- Blows cooling air over the outside of a motor that loses about 470 W. Turns at 2870 rpm, in either direction.
- Distances run from a 30 mm shaft shoulder, away from the motor.
- Shaft seat: 25 mm diameter. A retaining ring bears at 24 mm.
- Key: 8 mm wide, 3 mm proud of the seat, from 2 to 22 mm.
- Cover: at least radius 100 inside up to 26 mm, back wall at 41 mm. Air enters through that wall within radius 76 and leaves round the rim towards the motor.
- The motor's end stays 2 mm or more on the other side of the shoulder.
- It must not rattle on the shaft, and has to come off for service.
- Dust and water, outdoors or in.
- 20,000 a year.

Since the motor may turn either way, the seven blades are straight and radial. They stand on a 164 mm disc that closes the motor side, so air drawn in near the hub is thrown out at the rim. Tip speed is 25 m/s. The blades reach 26 mm from the disc's back and slope down towards the hub, which opens the inlet.

Glass-filled polypropylene doesn't rust, and the fan comes out of the mould complete. The disc and the roots of the blades are both 2.5 mm thick so that they cool evenly, with fillets where they meet and draft on the blades.

A drafted bore alone would grip at one end only. Six narrow ribs without draft therefore do the gripping, 0.2 mm tight on the seat, with a 2 mm lead-in. The keyway narrows from 8.27 to 7.83 mm along the 24 mm hub and so takes up the play on the key.

The model, in CadQuery:

```python
"""Fan. Pressed over seat and key, up to the shoulder of the journal."""

import cadquery as cq

FAN_SEAT_R, FAN_GRIP, FAN_RIB_W = 12.5, 0.1, 2  # ribs in the fan's bore grip its seat
KEY_W = 8
KEY_H = 7
KEYWAY = 4
FAN_R = 82
FAN_HUB_L = 24
FAN_WALL = 2.5
BLADES = 7
BLADE_H = 26
FAN_FILLET, BLADE_BLEND = FAN_WALL / 2, 1.5  # where blades and hub meet the disc, and each other


def revolved(*corners):
    """A body of revolution about z through corners (r, z)."""
    return cq.Workplane("XZ").polyline(corners).close().revolve(360, (0, 0, 0), (0, 1, 0))


bore, keyway = FAN_SEAT_R + 0.4, FAN_SEAT_R + KEY_H - KEYWAY + 0.5

hub_profile = (
    cq.Sketch()
    .push([(0, keyway - 2)])
    .rect(KEY_W + 7, 11)
    .reset()
    .vertices()
    .fillet(3)
    .reset()
    .circle(FAN_SEAT_R + 3.5)
    .clean()
)
hub = cq.Workplane("XY").placeSketch(hub_profile).extrude(FAN_HUB_L, taper=0.7)

envelope = revolved(
    (0, 0), (FAN_R, 0), (FAN_R - 3, BLADE_H), (45, BLADE_H), (FAN_SEAT_R, 14), (0, 14)
)
envelope = envelope.edges(cq.selectors.RadiusNthSelector(-2)).fillet(8)  # outer top corner
blades = (
    cq.Workplane("XY")
    .polarArray((FAN_R + FAN_SEAT_R) / 2, -90, 360, BLADES)
    .rect(FAN_R - FAN_SEAT_R - 1, FAN_WALL)
    .extrude(BLADE_H, taper=1)
    .intersect(envelope)
)

# the upright edges between blades and hub
fan = (
    hub.union(blades)
    .edges(cq.selectors.BoxSelector((-20, -20, 5), (20, 20, 10)))
    .fillet(BLADE_BLEND)
)

# the disc, filleted around the foot of hub and blades
fan = (
    fan.union(cq.Workplane("XY").circle(FAN_R + FAN_WALL).extrude(FAN_WALL))
    .edges(
        cq.selectors.BoxSelector(
            (-FAN_R - 1, -FAN_R - 1, FAN_WALL - 0.1),
            (FAN_R + 1, FAN_R + 1, FAN_WALL + 0.1),
            boundingbox=True,
        )
    )
    .fillet(FAN_FILLET)
)
fan = fan.intersect(cq.Workplane("XY").circle(FAN_R).extrude(BLADE_H))  # the fillets run out at the rim

bore_profile = (
    cq.Sketch()
    .circle(bore)
    .push([(0, keyway / 2)])
    .rect(KEY_W + 0.27, keyway)  # its draft wedges on the key
    .reset()
    .clean()
)
fan = fan.cut(cq.Workplane("XY").placeSketch(bore_profile).extrude(FAN_HUB_L, taper=0.52))

# straight ribs with a lead-in
ribs = (
    cq.Workplane("XY")
    .polarArray(bore, 0, 360, 6)
    .rect(2, FAN_RIB_W)
    .extrude(FAN_HUB_L)
    .cut(
        revolved(
            (0, 0),
            (bore + 0.1, 0),
            (FAN_SEAT_R - FAN_GRIP, 2),
            (FAN_SEAT_R - FAN_GRIP, FAN_HUB_L),
            (0, FAN_HUB_L),
        )
    )
)

result = fan.union(ribs)
```
